Inside a porcelain bushing, a 12 mm brass stem must be stopped from being drawn up or turned when the nut on its top end is tightened to 15 Nm, about 6.25 kN of pull. The porcelain's bore is 26 mm and ends upward at a shoulder with a 14 mm throat; the last 12 mm below that shoulder narrow to two flats 18.5 mm apart, and a 1.5 mm pressboard pad, 18 x 21 mm, lies against the shoulder. The part is fixed to the stem's plain middle, works in hot oil, and must go in from below; 1,800 are needed a year.

I make a separate brass ring and silver-braze it to the stem, which spares turning the whole stem down from thick bar. The bore is 12.1 mm, a brazing gap of 0.05 mm all round. With 12 mm of height the joint has 450 mm², so 6.25 kN shears it at only 14 MPa.

The outside is 24 mm, which passes the 26 mm bore, with two flats milled 17 mm apart. In the 18.5 mm socket it can turn about 5° before its corners catch, so the nut can be tightened from above with nothing held below. The loose fit allows for fired porcelain, which isn't accurate.

About 190 mm² of the top face bears through the pad on the shoulder, at some 32 MPa. The pad spreads this, so that no edge of metal touches the shoulder. The collar's corners do touch bare porcelain at the socket's flats, where they stop it turning.

The part in FreeCAD (millimetres):

```python
"""HV collar."""

import FreeCAD as App
import Part
from FreeCAD import Vector

hv_stem_d = 12
hv_collar_d = 24
hv_collar_height = 12
hv_collar_flats = 17
braze_gap = 0.1


def ring(outside, bore, height):
    body = Part.makeCylinder(outside / 2, height)
    return body.cut(Part.makeCylinder(bore / 2, height + 2, Vector(0, 0, -1)))


collar = ring(hv_collar_d, hv_stem_d + braze_gap, hv_collar_height)
flats = Part.makeBox(
    hv_collar_flats,
    2 * hv_collar_d,
    hv_collar_height,
    Vector(-hv_collar_flats / 2, -hv_collar_d, 0),
)
collar = collar.common(flats).removeSplitter()

result = collar
Part.show(result)
```
